Six rubber buttons on a robot's base each release one joint's brake. A button pressed by accident lets an arm fall, so this part must guard them while a fingertip can still work each one.

- It lies on a silicone pad, 120 × 20 mm with 5 mm corners, and must press it evenly onto the base's steel plate to keep out splashes. A rib on the pad's upper face takes the squeeze: it runs round the row of buttons, 98 × 18 mm outside, 1 mm wide and 0.3 mm high.
- The buttons rise 3 mm from the pad. They are 6.5 mm across and stand in one row, 15 mm apart, centred on the pad.
- M4 threads in the plate lie on the same line, 54 mm either side of the middle.
- Shop floor with coolant mist and knocks. 1,500 a year.

A flat strip does all of this, so I laser-cut it from 3 mm DC01 steel and paint it. There is nothing to bend and no tool to pay for.

The thickness is the guard. The buttons rise 3 mm and the sheet is 3 mm, so they end flush with the outside. A hand or a tool laid across the lid rests on steel.

Each hole is 11.5 mm across, which leaves 2.5 mm round the button for the tip of a finger to press in. At 15 mm pitch, 3.5 mm of steel remains between holes, so one finger is unlikely to catch two buttons.

The outline matches the pad, so the whole pad is covered. There are only two screws, 108 mm apart. Steel of this thickness stays stiff enough between them to squeeze the soft silicone along its length, where thin sheet would bow. The 4.5 mm screw holes leave play to line up with the threads.

CAD program (CadQuery, mm):

```python
"""Brake button lid."""

import cadquery as cq

SHEET = 3.04
BRAKE_LID_SCREWS = [(u, 0) for u in (-54, 54)]
BRAKE_BUTTONS = [(15 * (n - 3.5), 0) for n in range(1, 7)]
SCREWS = {3: (0.5, 3.4, 5.5, 2.5, 6.5), 4: (0.7, 4.5, 7, 3, 8), 5: (0.8, 5.5, 8.5, 4, 10), 6: (1, 6.6, 10, 5, 11), 8: (1.25, 9, 13, 6, 15), 10: (1.5, 11, 16, 8, 17.5)}

BRAKE_LID = (120, 20, 5)
length, width, radius = BRAKE_LID

result = (
    cq.Workplane("XY")
    .rect(length, width)
    .extrude(SHEET)
    .edges("|Z")
    .fillet(radius)
    .faces(">Z")
    .workplane(origin=(0, 0, SHEET))
    .pushPoints(BRAKE_LID_SCREWS)
    .hole(SCREWS[4][1])
    .faces(">Z")
    .workplane(origin=(0, 0, SHEET))
    .pushPoints(BRAKE_BUTTONS)
    .hole(11.5)
)
```
